Design the coupling piece between a servo motor and the hollow input of a strain-wave reducer on the same axis. Measure from the motor's flange face.

- Motor: its pilot stands out 2.5 mm. The shaft is 19 mm across from a 22 mm shoulder at 3 mm to its end at 35 mm. It has a 6 mm key whose top is 11.9 mm from the axis, and an M6 thread in the end.
- Reducer: the input's end face is at 13.5 mm, 46 mm outside and 36 mm bore, with four M3 threads on a 41 mm circle. The unit takes up misalignment itself.

Motor and reducer meet through a 70 mm hole, 14 mm long. The reducer goes in first with this piece on it. The motor then enters from its own side, and only the reducer's bore gives access from the other. Peak torque is 9.5 N m, reversing, at up to 4,500 rpm.

The order of assembly shapes this hub. It must be screwed to the reducer from the motor's side, and clamped to the shaft through the reducer's bore.

I turn it from C45 with a 19 mm bore and broach the keyway. A 35.96 mm spigot centres it in the reducer, and a 48 mm flange, 3.5 mm thick, takes four M3 screws. At 2.2 kN each their friction holds 4 × 2.2 kN × 0.15 × 20.5 mm = 27 N m, almost three times the peak.

The hub is 33 mm long. It starts on the shaft's shoulder and ends 1 mm past the shaft's tip, so a washer and M6 screw clamp the hub and not the shaft. The key carries about 1 kN over 27.5 mm, or 15 MPa. Toward the motor the nose is only 28 mm across, which leaves room for the M3 heads. The wall over the keyway is thinnest there, about 1.4 mm at its corners.

The part in build123d (millimetres):

```python
"""J2 hub. z = 0 is the end face of the reducer's input, 13.5 mm from the motor's flange face, and +z points away from the motor."""

import math
from collections import namedtuple
from build123d import *

STOCK = 2  # machining stock on castings
LEAD = 0.5  # lead-in of seats and spigots
PLAY = 0.04  # of a pilot in its seat
PITCH = {3: 0.5, 4: 0.7, 5: 0.8, 6: 1, 8: 1.25, 10: 1.5, 12: 1}
CLEAR = {3: 3.4, 4: 4.5, 5: 5.5, 6: 6.6, 8: 9, 10: 11}
Holes = namedtuple("Holes", "seats d depth kind sink fine", defaults=["clear", None, None])
Bore = namedtuple("Bore", "at d depth above lead", defaults=[0, LEAD])
Notch = namedtuple("Notch", "at length depth")
NOTCH_W = 4


def facing(x, y, z, way, along=(1, 0, 0)):
    return Plane((x, y, z), along, way).location


def down(z, x=0, y=0):
    return facing(x, y, z, (0, 0, -1))


def circle(at, pcd, count, start=None):
    start = 180 / count if start is None else start
    return [at * Rot(0, 0, start + 360 * k / count) * Pos(pcd / 2, 0, 0) for k in range(count)]


Motor = namedtuple("Motor", "frame corner_d length flange_t pilot_d pcd screw screws shaft_d shaft_l key")
MOTOR_750 = Motor(80, 104, 126, 8, 70, 90, 5, 4, 19, 35, 6)
MOTOR_1000 = MOTOR_750._replace(length=138)
SHAFT_SHOULDER = 3
Unit = namedtuple("Unit", "case_d case_t case_pcd case_screw case_n spigot_d out_d out_l out_pcd out_screw out_n rear_d rear_t shaft_d bore tail nose dowel cup",
                  defaults=[-1, None, None])
UNIT_J1 = Unit(142, 22, 132, 5, 12, 120, 104, 28, 90, 6, 12, 100, 7, 46, 36, 24, dowel=(6, 8))
UNIT_J2 = UNIT_J1._replace(tail=9, nose=0.5)
UNIT_J3 = Unit(98, 18, 90, 4, 12, 80, 70, 20, 56, 5, 12, 66, 4, 30, 0, 10, dowel=(6, 8))
UNIT_J4 = Unit(90, 9, 81, 4, 12, 0, 70, 20, 60, 4, 12, 64, 8, 32, 21, 7, nose=14)  # its bearing takes a tilting moment of 187 N m
SHAFT_PCD = {UNIT_J1: 41, UNIT_J2: 41, UNIT_J3: 20, UNIT_J4: 26.5}  # four M3 in the input shaft's end
CHEEK_BOSS = 84
BARREL_WALL_Y = 42
J2_FACE_Y = CHEEK_BOSS - UNIT_J2.out_l
KEY_PLAY = 0.3
J2_HUB = (48, 3.5, 26)
J2_HUB_NOSE = 28


def key_top(bore, key):
    """From the axis to the top of a DIN 6885 key."""
    return bore / 2 + 0.4 * key


def turned(profile, at=Location(), mode=Mode.ADD):
    """Revolves (radius, z) points about the z axis of a place."""
    with BuildPart() as ring:
        with BuildSketch(Plane.XZ):
            Polygon(*profile, align=None)
        revolve(axis=Axis.Z)
    add(ring.part.moved(at), mode=mode)


def block(x0, x1, y0, y1, z0, z1, mode=Mode.ADD):
    with Locations(((x0 + x1) / 2, (y0 + y1) / 2, (z0 + z1) / 2)):
        Box(abs(x1 - x0), abs(y1 - y0), abs(z1 - z0), mode=mode)


def pitch_of(holes):
    return holes.fine or PITCH[holes.d]


def pilot_drill(holes):
    """Diameter and depth of the hole that is drilled before it is tapped or reamed."""
    under, beyond = (pitch_of(holes), 2 * pitch_of(holes)) if holes.kind == "tap" else (0.2, 1) if holes.kind == "ream" else (0, 0)
    return round(holes.d - under, 2), holes.depth + beyond


def hole_profile(holes):
    r, depth = holes.d / 2, holes.depth
    above = [(holes.sink[0] / 2, 0), (holes.sink[0] / 2, holes.sink[1]), (0, holes.sink[1])] if holes.sink else [(r, 0.5), (0, 0.5)]
    if not depth:
        return [(0, 0), *above]
    if holes.kind in ("tap", "ream"):
        core, floor = pilot_drill(holes)[0] / 2, -pilot_drill(holes)[1]
        return [(0, floor), (core, floor), (core, -depth), (r, -depth), (r, 0), *above]
    if holes.kind == "countersink":
        return [(0, -depth), (r, -depth), (r, r - holes.sink[0] / 2), *above]
    return [(0, -depth), (r, -depth), (r, 0), *above]


def machine(*features):
    """Cuts seats, notches and holes into the part that is being built."""
    for feature in features:
        if isinstance(feature, Bore):
            r, lead, depth, above = feature.d / 2, feature.lead, feature.depth, feature.above
            wall = [(r, -lead), (r + lead, 0)] if lead else []
            turned([(0, -depth), (r, -depth), *wall, *([(r + lead, above)] if above or not lead else []), (0, above)], feature.at, Mode.SUBTRACT)
        elif isinstance(feature, Notch):
            with BuildSketch(Plane(feature.at).offset(STOCK), mode=Mode.PRIVATE) as slot:
                with Locations((feature.length / 2, 0)):
                    SlotCenterToCenter(feature.length, NOTCH_W)
            extrude(slot.sketch, -STOCK - feature.depth, mode=Mode.SUBTRACT)
        else:
            with BuildPart() as drill:
                turned(hole_profile(feature))
            with Locations(*feature.seats):
                add(drill.part, mode=Mode.SUBTRACT)


def chamfered(points, *corners_to_break, by=LEAD):
    """A (radius, z) outline with the corners of these numbers broken."""
    out = []
    for k, point in enumerate(points):
        if k in corners_to_break:
            for other in (points[k - 1], points[(k + 1) % len(points)]):
                share = by / math.dist(point, other)
                out.append(tuple(a + (b - a) * share for a, b in zip(point, other)))
        else:
            out.append(point)
    return out


J2_HUB_Y = J2_FACE_Y - UNIT_J2.nose
J2_HUB_ENDS = (BARREL_WALL_Y + SHAFT_SHOULDER - J2_HUB_Y, J2_HUB[2] - J2_HUB[1])
J2_HUB_PROFILE = chamfered([(MOTOR_1000.shaft_d / 2, J2_HUB_ENDS[0]), (J2_HUB_NOSE / 2, J2_HUB_ENDS[0]), (J2_HUB_NOSE / 2, -J2_HUB[1]), (J2_HUB[0] / 2, -J2_HUB[1]),
                            (J2_HUB[0] / 2, 0), ((UNIT_J2.bore - PLAY) / 2, 0), ((UNIT_J2.bore - PLAY) / 2, J2_HUB_ENDS[1]), (MOTOR_1000.shaft_d / 2, J2_HUB_ENDS[1])], 0, 6, 7)
J2_HUB_HOLES = Holes(circle(down(-J2_HUB[1]), SHAFT_PCD[UNIT_J2], 4), CLEAR[3], J2_HUB[1] + 1)


def keyway(bore, key):
    """DIN 6885, broached to JS9 for an h9 key: a drive that reverses wants no more play."""
    block(0, key_top(bore, key) + KEY_PLAY, -key / 2, key / 2, -100, 100, Mode.SUBTRACT)


with BuildPart() as part:
    turned(J2_HUB_PROFILE)
    keyway(MOTOR_1000.shaft_d, MOTOR_1000.key)
    machine(J2_HUB_HOLES)

result = part.part
```
